Index and little finger of a prosthetic hand each end in this piece. A joint short, it should still curl round a cup. Datum: its hinge axis; x outward, z toward the back.
- The segment behind has a tongue 6.9 mm wide, rounded at 5.8 mm, with a 5.6 mm bore. Its shoulder, 6.1 mm behind the axis, is the stop at straight. Swing 87°.
- Snap pin, 13.4 mm long: head 6.8 × 4.2 × 1.6 mm, shank 5.2 mm with flats 4.2 mm apart, 5.5 mm barbs on the last 1.2 mm.
- An elastic, 15 mm round when free, comes from a post 4.2 mm wide that ends at x = 7, on a seat at z = 6.2.
- A 0.8 mm nylon line, pulling 31 N, arrives under the hinge and must be tied here.
- Knock: 15 N upward or sideways, 29 mm out.
- Reach: 35 to 42 mm. Finger pitch: 17 mm.
- Annual need: 20.

The missing joint becomes a fixed bend: beyond x = 12.5 the tip turns down by up to 48° and ends about 37 mm out. The back is flat at z = 9.4, so the piece prints in PLA lying on it, and the bent end rises without support.

The fork's slot is 7.2 mm wide and ends at x = 7.4 with 1.4 mm fillets, because a sideways knock bends one cheek there: 15 × 22 = 330 N mm on about 27 mm³ is 12 MPa. One cheek has a flat-sided recess for the pin's head. The other has a 4.8 mm eye, behind which the barbs spring out. The heel behind the axis meets the segment's shoulder at straight.

The elastic hooks over a post 10 mm long in a pocket on the back. Underneath, two pockets leave a bar 3 mm thick and 6 mm wide. The line is knotted round it, out of the way of what the finger holds.

The part in build123d (millimetres):

```python
"""Short fingertip."""

import math
from collections import namedtuple
from functools import cache
from build123d import *

KNUCKLE_R = 7.5            # only for a pin seat with a window, which this piece lacks
TIP_AXIS = (28, -0.8)      # x and z of a digit's second axis from its first
SLOT_W = 7.2
FORK_R = 5.8
BEVEL = 0.4
BODY_FRONT = 21.9
STOP_GAP = 0.04
TIP_STATIONS = [
    (-7, 1.9, 0, 0, 16.4, 4.6, 13.2), (-1, 1.9, 0, 0, 16.4, 4.6, 13.6), (5.5, 1.9, 0, 0, 16.4, 4.5, 14),
    (12.5, 2.1, 0, 0, 16, 4.3, 14.4), (19.5, 2.1, 18, 0, 16.4, 4, 14.4), (25.5, -2.2, 38, 0, 14, 3.5, 13.4),
    (31, -8.2, 46, 0, 12, 3.2, 12.2), (35, -13, 48, 0, 10.8, 3, 11.2), (37.5, -15.8, 48, 0, 8.6, 2.7, 9.4),
    (38.4, -16.8, 48, 0, 3.4, 2.2, 4.4),
]
TIP_BEND = 19.5            # the fixed bend that stands for a third joint
SHORT_TIP = 0.82           # the stations are a longer fingertip's: this one keeps such a share of their run beyond the bend
TIP_BACK = 9.4
FORK_ROOT, FORK_FILLET = 7.4, 1.4
KNOT_FLOOR, KNOT_BAR, KNOT_BAR_TOP, KNOT_END, KNOT_W = -1.2, (16.5, 19.5), -3.2, 22.3, 6
POST_W, POST_H, POST_R, POST_HOOK = 4.2, 3.2, 1.9, 0.8
TIP_NOSE_R = 1.4
POST_FOOT = 1.2
TIP_POST = 10
TIP_SEAT = TIP_BACK - POST_H
BAND = 1.2
BAND_ROOM, POCKET_R = 1.6, 3.2
DIGIT_BORE = 5.6
PIN_PLAY = 0.4
PIN_FLAT = 0.5             # off each side: the pin lies on the bed, and bears in its seat, on these flats
HEAD_OVER, SEAT_PLAY = 1.2, 0.3   # the head is so much wider than the bore; play of head and flats
BARB_ROOM = 0.8
END_PLAY = 0.3
UPRIGHT = Rot(0, 90, 0)    # a pin's legs lie one above the other: a tip's tendon loads both edgewise
BLADE_ROOM = 0.6           # likewise: the window would reach so far past the pin's end
Fit = namedtuple("Fit", "bore barbs neck lips nose eye waist slit")
TIP_FIT = Fit(DIGIT_BORE, 5.5, 4.4, (2.4, 2.4), 1.2, 1.1, (3.3, 2.9), (9.1, 2, 1.7))   # the barbs close to 4.1, for an eye of 4.8
FINGERTIP_PIN = (13.4, 1.6, TIP_FIT)
FAR = 60                   # cuts run out so far
LOW = (Align.CENTER, Align.CENTER, Align.MIN)


def tip_pin_place(pin):
    """A tip pin's head, from the middle of its joint."""
    return Pos(0, -pin[0] / 2, 0) * UPRIGHT


def polar(radius, degrees):
    return radius * math.cos(math.radians(degrees)), radius * math.sin(math.radians(degrees))


def oval(degrees, fullness):
    """A point on a unit superellipse."""
    u, v = polar(1, degrees)
    return polar((abs(u) ** fullness + abs(v) ** fullness) ** (-1 / fullness), degrees)


def oval_section(plane, width, depth, fullness):
    points = [plane.from_local_coords((u * width / 2, v * depth / 2)) for u, v in (oval(a - 90, fullness) for a in range(0, 360, 15))]
    return Face(Wire([Edge.make_spline(points, periodic=True, parameters=list(range(25)))]))


def eased(rows):
    """Twice as many rows, with the corners between them cut: a loft through these runs smoothly."""
    between = [tuple(u + (v - u) * share for u, v in zip(a, b)) for a, b in zip(rows, rows[1:]) for share in (0.25, 0.75)]
    return [rows[0], *between, rows[-1]]


def digit_sections(stations):
    return [oval_section(Plane(Pos(x, 0, z) * Rot(0, tilt, 0) * Rot(0, 0, -skew) * Plane.YZ.location), width, depth, fullness)
            for x, z, tilt, skew, depth, fullness, width in stations]


@cache
def post(length, nose_r, foot=POST_FOOT):
    """A post for an elastic: its nose at the origin, its hook toward +X, its foot so far below the seat."""
    def outline(run):
        with BuildSketch(mode=Mode.PRIVATE) as sketch:
            Rectangle(run, POST_W, align=(Align.MIN, Align.CENTER))
            fillet(sketch.vertices().group_by(Axis.X)[-1], POST_R)
            fillet(sketch.vertices().group_by(Axis.X)[0], nose_r)
        return sketch.sketch

    with BuildPart() as part:
        with BuildSketch(Plane.XY.offset(BAND)) as neck:
            add(outline(length - POST_HOOK))
        with BuildSketch(Plane.XY.offset(BAND + POST_HOOK)) as head:
            add(outline(length))
        loft(ruled=True)
        extrude(neck.sketch, -BAND - foot)
        extrude(head.sketch, POST_H - BAND - POST_HOOK)
        chamfer(part.edges().group_by(Axis.Z)[-1], BEVEL)
    return part.part


def key_height(bore):
    """Across the flats of a pin's seat."""
    return bore - PIN_PLAY - 2 * PIN_FLAT + SEAT_PLAY


@cache
def pin_seat(length, head, fit, window=False):
    """The room for a snap pin along +Y, flat-sided and with flat roofs that print as bridges: head, shank, a lower eye, and the barbs.

    With a window the barbs' room is open to the underside (+X), where a blade lifts the lower barb over the sill and pushes the pin out.
    """
    bore, (lower, upper), step = fit.bore, fit.lips, length - fit.nose - END_PLAY
    rooms = [(-2, head, bore + HEAD_OVER + SEAT_PLAY, 0), (head, step - fit.eye, bore, 0),
             (step - fit.eye, step, lower + upper, (lower - upper) / 2), (step, length + (BLADE_ROOM if window else 2), bore + BARB_ROOM, 0)]
    with BuildPart() as part:
        with BuildSketch(Plane.XY):
            for start, end, height, middle in rooms:
                with Locations((middle, start)):
                    Rectangle(height, end - start, align=(Align.CENTER, Align.MIN))
            if window:
                with Locations((0, step)):
                    Rectangle(2 * KNUCKLE_R, length + BLADE_ROOM - step, align=Align.MIN)
        extrude(amount=key_height(bore) / 2, both=True)
    return part.part


def tip(stations, pin):
    """A fingertip, about its axis."""
    heel = BODY_FRONT + STOP_GAP - TIP_AXIS[0]
    with BuildPart() as part:
        loft(digit_sections(eased(stations)))

        # Flat back, round cheeks, and the heel that stops the joint at straight
        with BuildSketch(Plane.XZ):
            with BuildLine():
                CenterArc((0, 0), FORK_R, 180, 90)
                Polyline((0, -FORK_R), (8, -FORK_R - 1), (20, -30), (FAR, -30), (FAR, TIP_BACK), (heel, TIP_BACK), (heel, 2), (-FORK_R, 0))
            make_face()
        extrude(amount=FAR, both=True, mode=Mode.INTERSECT)

        # Fork and pin seat
        with BuildSketch(Plane.XY):
            with Locations((FORK_ROOT, 0)):
                RectangleRounded(FAR, SLOT_W, FORK_FILLET, align=(Align.MAX, Align.CENTER))
        extrude(amount=FAR, both=True, mode=Mode.SUBTRACT)
        with Locations(tip_pin_place(pin)):
            add(pin_seat(*pin), mode=Mode.SUBTRACT)

        # Pocket and post for the elastic
        with BuildSketch(Plane.XY.offset(TIP_SEAT)):
            RectangleRounded(2 * (FORK_ROOT + TIP_POST + BAND_ROOM), SLOT_W, POCKET_R)
        extrude(amount=10, mode=Mode.SUBTRACT)
        with Locations((FORK_ROOT, 0, TIP_SEAT)):
            add(post(TIP_POST, TIP_NOSE_R))

        # The tendon is knotted round a bar in the underside
        with BuildSketch(Plane.XY.offset(KNOT_FLOOR)):
            RectangleRounded(2 * KNOT_BAR[0], KNOT_W, 0.8)
            with Locations(((KNOT_BAR[1] + KNOT_END) / 2, 0)):
                RectangleRounded(KNOT_END - KNOT_BAR[1], KNOT_W, 1.2)
        extrude(amount=-10, mode=Mode.SUBTRACT)
        with Locations((sum(KNOT_BAR) / 2, 0, KNOT_BAR_TOP)):
            Box(KNOT_BAR[1] - KNOT_BAR[0] + 2.8, KNOT_W, KNOT_FLOOR - KNOT_BAR_TOP, align=LOW, mode=Mode.SUBTRACT)
    return part.part


bend_z = next(z for x, z, *_ in TIP_STATIONS if x == TIP_BEND)

result = tip([(x, z, *rest) if x <= TIP_BEND else (TIP_BEND + (x - TIP_BEND) * SHORT_TIP, bend_z + (z - bend_z) * SHORT_TIP, *rest)
            for x, z, *rest in TIP_STATIONS], FINGERTIP_PIN)
```
